Two rotor pods, with axes 690 mm apart, are joined by this boom on a delivery drone. Each pod has a socket of 35.2 mm bore whose floor lies 50 mm from its rotor's axis, with a rivet that enters from above, 74 mm from that axis. Measured from the inner rotor's axis, an arm joint of 35.4 mm bore sits on the boom at 198 mm and covers 42 mm to each side; its M3 screws enter 30 mm to each side of its centre, from above and below, square to boom and arm. There, two power leads of 4 mm and a signal lead of 2.5 mm come in from the arm, on the right as one looks outward, at 80.2 degrees to the boom's outer part and, seen along the boom, from 12.2 degrees below the rotors' plane, through a bush 22 mm outside, and run on to the outer pod. The outer rotor lifts 83 N at its peak. Two go into each craft, so 200 a year.

The sockets fix the outside at 35 mm and the length at 690 - 100 = 590 mm; the wall is mine to choose. The worst free section is at the arm joint's mouth, 450 mm from the outer rotor: 83 N x 450 mm = 37 N m. With a 1 mm wall the section modulus is 883 mm³, so the stress is 42 MPa, and the rotor rises by about 2.4 mm. That is enough in 6061-T6, at 170 g, and plain tube only needs sawing and drilling.

The 33 mm bore takes the leads. They enter through a 24 mm hole on the side that faces the arm, close to the plane where upward bending leaves the tube unstressed, and inside the joint's sleeve. It lies 3 mm off the joint's centre, because the arm comes in at a slant.

Two 3.3 mm holes take the pods' rivets, and four 3.4 mm holes the joint's screws.

The part in CadQuery (millimetres):

```python
"""Fore boom. z runs outward from its inner end, which lies 50 mm from the inner rotor's axis; x points up, along the rotors' axes."""

import math
import cadquery as cq

BANK_TILT = 8
BOOM_L, BOOM_SWEEP = 690, 10
ARM_Y, ARM_RISE = 195, 20
TUBE_D, TUBE_WALL = 35, 1
RIVET_HOLE = 3.3
TEE_BUSH = (22, 20, 18)
TEE_PINS = 30
TEE_AT = ARM_Y / math.cos(math.radians(BOOM_SWEEP))
TEE_ANGLE = math.degrees(math.acos(math.sin(math.radians(BOOM_SWEEP)) * math.cos(math.radians(ARM_RISE - BANK_TILT))))
POD_SEAT = 50
POD_PIN = 74
CLEAR = {3: 3.4, 4: 4.5, 5: 5.5}
TEE_ROLL = math.degrees(math.atan(math.tan(math.radians(ARM_RISE - BANK_TILT)) / math.cos(math.radians(BOOM_SWEEP))))


def tube_holes():
    """Length of a tube, and its holes as (z, angle, diameter). Rivets and pin screws enter the small ones, cables the large one."""
    length, tee = BOOM_L - 2 * POD_SEAT, TEE_AT - POD_SEAT
    slant = (TUBE_D - TUBE_WALL) / 2 / math.tan(math.radians(TEE_ANGLE))
    return length, [
        (POD_PIN - POD_SEAT, 0, RIVET_HOLE),
        (length - POD_PIN + POD_SEAT, 0, RIVET_HOLE),
        (tee + slant, TEE_ROLL + 90, TEE_BUSH[0] + 2),
        *((tee + z, TEE_ROLL + a, CLEAR[3]) for z in (-TEE_PINS, TEE_PINS) for a in (0, 180)),
    ]


def make_fore_boom():
    length, holes = tube_holes()
    tube = cq.Workplane("XY").circle(TUBE_D / 2).circle(TUBE_D / 2 - TUBE_WALL).extrude(length)
    for z, angle, d in holes:
        drill = cq.Workplane("YZ", origin=(0, 0, z)).circle(d / 2).extrude(TUBE_D)
        tube = tube.cut(drill.rotate((0, 0, 0), (0, 0, 1), angle))
    return tube


result = make_fore_boom()
```
